- Forms the wall of a small vacuum vessel that steadies a 32 l/min pump on a glass lifter. It needs at least 0.6 l inside.
- Datum: the point on the 8 mm steel floor plate below the vessel's centre.
- Floor: the plate closes the bottom. Its G1/4 drain hole (13.2 mm) lies 32 mm ahead of the datum and must open into the vessel.
- Lid: a steel disc, 85.9 mm in diameter and 8 mm thick, rests on the upper rim and is welded there airtight.
- Free room around the datum: 50 mm ahead, 70 behind, 52 inboard, 61 outboard. The cover is 250 mm above the floor, and fittings stand 62 mm above the lid.
- Load: full vacuum from inside, plus site vibration. Condensed water collects at the bottom.
- 240 a year.

The vessel needs a round wall that welds airtight to plate at both ends. Stock steel tube, 88.9 × 3.2 mm in S235, does this with one saw cut per end and no tooling.

The diameter follows from the neighbours. The bore is 82.5 mm, so the drain hole, whose far edge lies 38.6 mm from the centre, opens inside with 2.7 mm to spare. The 85.9 mm lid rests on the rim and leaves a 1.5 mm step all round for the weld. The outside radius of 44.5 mm stays inside the tightest limit, 50 mm.

At 140 mm long it holds π × 41.25² × 140 = 0.75 l. Lid and fittings then end 210 mm above the floor, which leaves 40 mm under the cover for hoses.

Vacuum hardly loads the wall: 0.1 MPa × 44.5 / 3.2 = 1.4 MPa. The thickness serves the welds.

CAD program (FreeCAD, mm):

```python
"""Reservoir tube."""

import FreeCAD as App
import Part
from FreeCAD import Vector

RESERVOIR_D = 88.9
RESERVOIR_H = 140

shell = Part.makeCylinder(RESERVOIR_D / 2, RESERVOIR_H)
shell = shell.cut(Part.makeCylinder(RESERVOIR_D / 2 - 3.2, RESERVOIR_H))

result = shell
Part.show(result)
```
